A strong coil spring lets the front wheel of a crawler track give way when a stone gets in. Something inside the spring must end this movement before the coils close up.

- Two steel spring seats face each other inside the spring, 255 mm apart when the track runs normally.
- The movement must end after 45 mm.
- A 20 mm rod joins the seats along the spring's axis, through 21 mm holes, and slides in the front one.
- The spring's inside is 98 mm across.
- At the stop, allow 18 kN for a knock, on top of what the spring already bears.
- The piece may be fixed to the rear seat, which is of weldable steel.
- It is shut inside a beam, where some damp and mud get in.

Each machine has two, which makes 200 a year.

255 mm less 45 leaves 210 mm, so a tube of that length round the rod is the whole answer. Seamless S355 tube is sawn to length and needs no other machining.

The bore is 22 mm, which leaves 1 mm round the rod. The wall is 5 mm, so the outside is 32 mm and the section 424 mm². Under 18 kN it sees 42 MPa, and it would yield only near 150 kN. At 210 mm it is too short to buckle.

The ends are plain and square. One is welded to the rear seat, which keeps the tube centred and stops it rattling on the rod. The other strikes the front seat on a ring from 22 to 32 mm, just outside its 21 mm hole.

The model, in FreeCAD:

```python
"""Stop tube. Ends the recoil before the spring goes solid."""

import FreeCAD as App
import Part
from FreeCAD import Vector

RECOIL = 45  # the front wheel's travel; when mud packs the track's driving wheel, the chain rides over its teeth, which takes 43
SPRING_L = 345
PILOT_L = 45
STOP_TUBE_D = 32
STOP_TUBE_T = 5
STOP_TUBE_L = SPRING_L - 2 * PILOT_L - RECOIL
outside = STOP_TUBE_D
inside = STOP_TUBE_D - 2 * STOP_TUBE_T
length = STOP_TUBE_L

tube = Part.makeCylinder(outside / 2, length)
bore = Part.makeCylinder(inside / 2, length + 2, Vector(0, 0, -1))

result = tube.cut(bore)
Part.show(result)
```
